Two bays of the AUV, one in the tail and one in the payload section, have free room in their upper half, and I want it turned into lift: at least 6 kg per bay in sea water, at 200 m. One shape should serve both, 24 a year.

The tail's bay is the more crowded, so design for that one, with the datum at its housing frame's face, on the hull axis. The bay is 298 mm long, up to a joint ring. The skin's inside radius is 156. Side rails have their inner faces at ±134 and their tops 35 mm above the axis. Screw heads on cross beams reach 12 mm above it.

Two M5 heads stand 5 mm proud of the frame at ±67 mm. Cable plugs reach 52 mm out from the frame, within 42 mm of the centreline, and their cables bend upward and downward from there. The block goes in from above with the cover off.

At 2 MPa only a rigid foam keeps its volume, so I use subsea polyurethane of 224 kg/m³, routed from a sawn block and sealed with paint.

The block is 297 mm long, half a millimetre short at each end, and follows the skin at radius 155.9. Its floor at 12.5 mm just clears the beams' screw heads. Both flanks are cut back to ±133.5 up to the rails' tops, so it drops between the rails and can't shift sideways.

At the frame a notch 110 mm wide and 96 deep goes right through from top to bottom. Past the plugs it leaves 44 mm for the cables to turn either way. It is cut from both sides, since the block is taller than a cutter's reach. A 6 mm step beside it clears the two proud heads.

About 8.4 L remain: 8.4 × (1.025 − 0.224) = 6.7 kg of lift.

The model, in FreeCAD:

```python
"""Bay foam, drawn at its place in the tail: x runs forward along the hull axis, and the housing frame's face is at x = 990."""

import math
import FreeCAD as App
import Part
from FreeCAD import Vector

HULL_R = 162
WALL = 6
INNER_R = HULL_R - WALL
RAIL_Y = 134
RAIL_H = 70
FRAME_T = 10
MAIN_X = 765
PAYLOAD_X = 3075
TUBE_L = 400
CAP_FLANGE = 15
BAY = TUBE_L + 2 * CAP_FLANGE
FOAM_R = INNER_R - 0.1
FOAM_PLAY = 0.5
HALF_FOAM_L, HALF_FOAM_NOTCH, HALF_FOAM_STEP, HALF_FOAM_Z, RAIL_REBATE = 297, (96, 110), (6, 84), 12.5, (RAIL_Y - 0.5, RAIL_H / 2 + 0.1)

HOUSING_FRAME_X = [x + k for x in (MAIN_X, PAYLOAD_X) for k in (-BAY / 2 - FRAME_T, BAY / 2)]


def foam_segment(x0, x1, floor, rebate):
    """The foam's section, with a rebate over each rail, extruded from aft to fore."""
    half, top = rebate
    edge = math.sqrt(FOAM_R ** 2 - top ** 2)
    corners = [(edge, top), (half, top), (half, floor), (-half, floor), (-half, top), (-edge, top)]
    points = [Vector(x0, y, z) for y, z in corners]
    arc = Part.Arc(points[-1], Vector(x0, 0, FOAM_R), points[0]).toShape()
    section = Part.Face(Part.Wire(Part.makePolygon(points).Edges + [arc]))
    return section.extrude(Vector(x1 - x0, 0, 0))


HALF_FOAM_X = HOUSING_FRAME_X[1] + FRAME_T + FOAM_PLAY


def pocket(x0, x1, half, radius):
    """A box across the hull axis with its two fore upright edges rounded."""
    box = Part.makeBox(x1 - x0, 2 * half, HULL_R, Vector(x0, -half, 0))
    fore = [e for e in box.Edges if e.BoundBox.ZLength > 1 and abs(e.CenterOfMass.x - x1) < 0.01]
    return box.makeFillet(radius, fore)


def bay_notch():
    """For the plugs' cables, and a shallow step for the heads of the housing's screws."""
    (length, width), (step, half) = HALF_FOAM_NOTCH, HALF_FOAM_STEP
    aft = HALF_FOAM_X - 30
    heads = pocket(aft, HALF_FOAM_X + step, half, 11)
    cables = pocket(aft, HALF_FOAM_X + length, width / 2, 15)
    return heads.fuse(cables)


foam = foam_segment(HALF_FOAM_X, HALF_FOAM_X + HALF_FOAM_L, HALF_FOAM_Z, RAIL_REBATE)
foam = foam.cut(bay_notch())  # cable way

result = foam.removeSplitter()
Part.show(result)
```
